A bought plastic wheel has to be driven by a gear motor's shaft on a small indoor robot, and this part joins them. Distances run along the shaft from the gearbox's face, in mm.

- Shaft: 6 diameter, 5.5 over its flat. The flat runs from 9 to the shaft's end at 21.
- Wheel: its inner face lies at 18.5. It has six M3 clearance holes, 60 degrees apart on a 20 circle, and a pocket that centres it on the shaft's end.
- The gearbox's boss and screw heads reach out to 6.
- Torque is 0.11 N m in both directions, with frequent reversing. The wheel carries 4 N.
- The wheel comes off without disturbing the motor.
- Ten are needed a year.

Between the boss at 6 and the wheel at 18.5 there is room for a plain round hub. I turn it from 6061 bar, 26 in diameter and 9.5 long. It then starts at 9, so its whole length lies over the shaft's flat and 3 mm stays free to the boss.

The diameter follows from the wheel's 20 circle: M3 threads there keep 1.5 mm of metal outside them. Four of the wheel's six holes are enough, as 0.11 N m at a radius of 10 mm is 11 N, shared by four screws.

A set screw on the flat locks the hub. Its M3 hole crosses at half length and at 240 degrees, midway between the wheel screws at 180 and 300, so the threads don't meet. The wall is 10 mm thick there, which gives a long thread. The bore is a plain 6 mm, and its edges and the rim have 0.5 chamfers.

CAD program (build123d, mm):

```python
"""Hub. The bore takes the motor's 6 mm D shaft, and the wheel lies on z = HUB_L."""

from build123d import *

UP = (Align.CENTER, Align.CENTER, Align.MIN)
M3 = 3
WHEEL_PCD, WHEEL_SCREW_ANGLES = 20, (0, 120, 180, 300)
HUB_D, HUB_L, HUB_CHAMFER, SET_SCREW_ANGLE = 26, 9.5, 0.5, 240
SHAFT_D = 6

with BuildPart() as hub:
    Cylinder(HUB_D / 2, HUB_L, align=UP)
    Hole(SHAFT_D / 2)
    chamfer(hub.edges().filter_by(GeomType.CIRCLE), HUB_CHAMFER)
    with Locations([Rot(0, 0, a) * Pos(WHEEL_PCD / 2, 0) for a in WHEEL_SCREW_ANGLES]):
        Hole(M3 / 2)
    with Locations(Rot(0, 0, SET_SCREW_ANGLE) * Location((0, 0, HUB_L / 2), (0, 90, 0))):
        Cylinder(M3 / 2, HUB_D, align=UP, mode=Mode.SUBTRACT)

result = hub.part
```
